- Carries 5 A from a transformer's winding to a meter wire. Datum: centre of its top face, heights downward.
- An M5 screw enters from above, 8.7 mm deep at most, tightened to 2 N m. The wire is pressed on the top face.
- A wire saddle's lips, 10.2 mm apart, reach 2.0 mm down beside it.
- It is trapped between two plastic case halves that meet on its centre plane. From 2.2 to 4.2 mm down they form a round seat of 9.52 mm. From 4.2 to 6.9 there is a pocket 10.3 wide and 28 long, narrowing 0.5° a side toward both ends. Crush ribs on the pocket's floor, 8.4 apart, rise to 6.55 mm down and press the part up against the roof. Below the pocket, down to 8.2, is a round seat of 7.92 mm.
- The room ends 16 mm down, above the winding.
- Two 0.9 mm copper strands are soldered on below the seats, before the case is closed.
- 100,000 a year.

It must conduct, take solder and hold a thread, so it is brass C260, tinned. Its shape is that of a flanged nut, which is cold headed at this volume; the flange is then trimmed oblong, and the piece pierced, cross-drilled and tapped.

The post is 9.6 mm across and the tail 8, each 0.08 over its seat, so the closed case squeezes both. The flange, 10.2 × 14 × 2.4 mm, stops rotation. Its straight sides reach 6.3 mm from the middle, so 2 N m gives a peak of 2000 × 3 / (2 × 2.4 × 6.3²) = 31.5 MPa on the plastic.

The thread runs 10.4 mm deep, past the screw's 8.7. Below it, at 12.3 mm, a 2 mm eye crosses the tail: both strands hook through it before soldering, and the screw can't reach them. At 14.5 mm long the terminal stays clear of the winding.

CAD program (FreeCAD, mm):

```python
"""Terminal. Tapped M5 post, top on z = 0; its oblong flange is gripped in the case."""

import FreeCAD as App
import Part
from FreeCAD import Vector

WALL = 2
DECK_TOP = 86
TERMINAL_TOP = 88.2
TERMINAL_D = 9.6
TERMINAL_L, TAIL_D, TAPPED_L = 14.5, 8, 10.4
FLANGE_W, FLANGE_L, FLANGE_D, FLANGE_T = 10.2, 14, 16.2, 2.4
EYE_D, EYE_Z = 2, -12.3  # the lead is hooked through the tail, below the thread
POCKET_PLAY = 0.1
FLANGE_Z = DECK_TOP - WALL - POCKET_PLAY / 2 - FLANGE_T - TERMINAL_TOP
BREAK = 0.3
M5 = 5
PITCH = {M5: 0.8}

tail = Part.makeCylinder(TAIL_D / 2, TERMINAL_L + FLANGE_Z, Vector(0, 0, -TERMINAL_L))
post = Part.makeCylinder(TERMINAL_D / 2, -FLANGE_Z, Vector(0, 0, FLANGE_Z))
terminal = post.fuse(tail).removeSplitter()
rims = [
    e for e in terminal.Edges
    if abs(e.CenterOfMass.z) < 1e-4 or abs(e.CenterOfMass.z + TERMINAL_L) < 1e-4
]
terminal = terminal.makeChamfer(BREAK, rims)

flange = Part.makeCylinder(FLANGE_D / 2, FLANGE_T, Vector(0, 0, FLANGE_Z)).common(
    Part.makeBox(FLANGE_W, FLANGE_L, FLANGE_T, Vector(-FLANGE_W / 2, -FLANGE_L / 2, FLANGE_Z))
)
terminal = terminal.fuse(flange).removeSplitter()

bore = Part.makeCylinder((M5 - PITCH[M5]) / 2, TERMINAL_L + 2, Vector(0, 0, -TERMINAL_L - 1))
tapped = Part.makeCylinder(M5 / 2, TAPPED_L + 1, Vector(0, 0, -TAPPED_L))
eye = Part.makeCylinder(EYE_D / 2, FLANGE_L, Vector(0, -FLANGE_L / 2, EYE_Z), Vector(0, 1, 0))
terminal = terminal.cut(bore).cut(tapped).cut(eye)

result = terminal.removeSplitter()
Part.show(result)
```
